Each lower corner of a bench machine's steel base needs a firm seat for a screwed-in foot.

- The base is open below. A side wall and an end wall, both mild steel sheet, meet at a right angle in each corner.
- The foot's axis is 19 mm from the side wall and 24 mm from the end wall.
- The foot has an M8 stud 12 mm long, and a shoulder 46 mm across that bears level with the walls' lower edges.
- The deck's underside is 45 mm above those edges.
- When the machine is set down, one foot may briefly take 750 N.
- Feet must be replaceable.
- Quantity: 600 a year, four in each machine.

The seat must carry 750 N from the foot's axis into two thin walls and give an M8 stud enough thread. A block of 12 mm S235 plate does both, and it can be welded straight to the walls.

It measures 48 × 38 mm, so the thread is in its middle and two of its edges touch the walls. Even if only the long edge held, the bending moment would be 750 × 19 = 14,250 N mm. On a section of 48 × 12²/6 = 1,152 mm³ that is 12 MPa.

The 12 mm thickness takes the whole stud, which ends flush. Corners of 4 mm radius leave room for the seam between the walls. The outline is laser cut. The thread is tapped after welding, so heat and spatter can't spoil it.

The part in OpenSCAD (millimetres):

```openscad
// Foot plate.

$fn = 96;

FOOT_PLATE = [48, 38, 12];
CORNER_R = 4;
BORE_D = 8;
eps = 0.01;

// A rectangle with rounded corners, from the XY plane up.
module pad(size, height, radius) {
    linear_extrude(height)
        offset(r = radius)
            square([size[0] - 2 * radius, size[1] - 2 * radius], center = true);
}

difference() {
    pad([FOOT_PLATE[0], FOOT_PLATE[1]], FOOT_PLATE[2], CORNER_R);
    translate([0, 0, -eps])
        cylinder(d = BORE_D, h = FOOT_PLATE[2] + 2 * eps);
}
```
